- Rear half of the screen housing on a delivery robot.
- Datum: the centre of the housing's front face, seen from behind the robot; depth runs backward.
- Front frame: meets it at 8 mm depth, outline 216 x 164 mm with 12 mm corners. It has M3 threads at ±94, ±66 mm, ending at 18 mm depth. Its lip, 1.75 mm thick and 1.75 mm inside the outline, reaches in to 10 mm depth.
- Steel column plate: flat, at 52 mm depth, with M4 threads 112 x 56 mm apart, centred 36 mm below the datum, round a 90 x 70 mm cable window.
- Computer board: back at 42 mm depth, M3 holes 72 x 50 mm apart, centred 45 mm above.
- Loudspeaker: 40 mm in diameter, facing back, 66 mm left and 38 mm up.
- Emergency stop: a 16 mm panel button in the top wall, 60 mm right, 27 mm deep. People hit it hard.
- Wi-Fi and mobile aerials work inside.
- 400 a year.

Metal would shield the aerials, so the shell is plastic. PC-ABS stands the blows on the stop button. With bosses, grille and speaker seat in one piece, moulding suits 400 a year, provided the tool stays simple: everything draws front to back, with 1.5° of draft on the walls.

Walls and floor are 3.5 mm. Four 12 mm pillars take the front frame's screws from behind. They are hollow from the back, which leaves walls of about 2 mm that won't sink, and an M3 head fits inside. A 2.3 mm deep rebate takes the frame's lip.

The stop button's hole lies across the draw and would need a slide in the tool. It is drilled to 16.2 mm afterwards.

Four 8 mm bosses take heat-set M3 inserts for the computer. A low ring seats the loudspeaker over five 2.5 mm slots. The cable opening is 84 x 62 mm, smaller than the steel window, so the plastic edge guards the cables.

The model, in CadQuery:

```python
"""Head shell."""

from math import radians, tan
import cadquery as cq

HEAD_W, HEAD_H, HEAD_D, HEAD_R = 216, 164, 52, 12
BEZEL_D, HEAD_WALL, DRAFT = 8, 3.5, 1.5
PILLAR_X, PILLAR_Y, PILLAR_Z, PILLAR_D = 94, 66, -18, 12
STOP_X, STOP_DEPTH, STOP_HOLE = -60, 27, 16.2  # 16 mm panel button
HMI_Y = 45
HMI_Z = -42
HMI_HOLES = (72, 50)
SPEAKER_X, SPEAKER_Y, SPEAKER_D = 66, 38, 40
CLEAR = {3: 3.4, 4: 4.5}  # ISO 273 medium
HEAD_FLOOR = HEAD_WALL - HEAD_D


def at(x, y, z):
    return cq.Workplane("XY", origin=(x, y, z))


def grid(x, y, z, dx, dy):
    return at(x, y, z).rarray(dx, dy, 2, 2)


def pierce(places, d, reach=7):
    return places.circle(d / 2).extrude(reach, both=True)


def head_outline(inset=0):
    """The head's outline at the joint between shell and bezel."""
    outline = (
        cq.Sketch()
        .rect(HEAD_W - 2 * inset, HEAD_H - 2 * inset)
        .vertices()
        .fillet(HEAD_R - inset)
    )
    return at(0, 0, -BEZEL_D).placeSketch(outline)


def drafted(places, d, height, draft=1):
    return places.circle(d / 2).extrude(height, taper=draft)


def head_room():
    """The hollow of the head shell, round its screw pillars and bosses."""
    return (
        head_outline(HEAD_WALL)
        .extrude(HEAD_FLOOR + BEZEL_D, taper=DRAFT)
        .union(head_outline(1.5).extrude(-2.3, taper=DRAFT))  # rebate for the bezel's lip
        .cut(drafted(grid(0, 0, HEAD_FLOOR, 2 * PILLAR_X, 2 * PILLAR_Y), PILLAR_D, PILLAR_Z - HEAD_FLOOR))
        .cut(drafted(grid(0, HMI_Y, HEAD_FLOOR, *HMI_HOLES), 8, HMI_Z - HEAD_FLOOR))
        .faces("<Z")
        .edges()
        .fillet(1)
        # holes for inserts
        .union(grid(0, HMI_Y, HEAD_FLOOR, *HMI_HOLES).circle(2).extrude(HMI_Z - HEAD_FLOOR))
    )


def head_moulding():
    shell = (
        head_outline()
        .extrude(BEZEL_D - HEAD_D, taper=DRAFT)
        .faces("<Z")
        .edges()
        .fillet(HEAD_WALL + 1)
        .cut(head_room())
        .cut(
            drafted(
                grid(0, 0, -HEAD_D, 2 * PILLAR_X, 2 * PILLAR_Y),
                PILLAR_D - 4,
                HEAD_D + PILLAR_Z - HEAD_WALL,
            )
        )
        .cut(pierce(grid(0, 0, PILLAR_Z, 2 * PILLAR_X, 2 * PILLAR_Y), CLEAR[3]))
    )
    # speaker seat and grille
    shell = shell.union(drafted(at(SPEAKER_X, SPEAKER_Y, HEAD_FLOOR), SPEAKER_D + 3.5, 2.5))
    shell = shell.cut(drafted(at(SPEAKER_X, SPEAKER_Y, HEAD_FLOOR), SPEAKER_D + 0.4, 2.5, -1))
    for y, length in ((-12, 20), (-6, 28), (0, 32), (6, 28), (12, 20)):
        shell = shell.cut(at(SPEAKER_X, SPEAKER_Y + y, -HEAD_D).slot2D(length, 2.5).extrude(HEAD_WALL))
    # cable way, smaller than the steel one behind it
    cable_way = at(0, -36, -HEAD_D).rect(84, 62).extrude(HEAD_WALL).edges("|Z").fillet(8)
    return shell.cut(cable_way).cut(pierce(grid(0, -36, HEAD_FLOOR, 112, 56), CLEAR[4]))


stop_in_head = at(
    STOP_X, HEAD_H / 2 - (STOP_DEPTH - BEZEL_D) * tan(radians(DRAFT)), -STOP_DEPTH
).transformed(rotate=(-90 - DRAFT, 0, 0))

result = head_moulding().cut(pierce(stop_in_head, STOP_HOLE, 4))
```
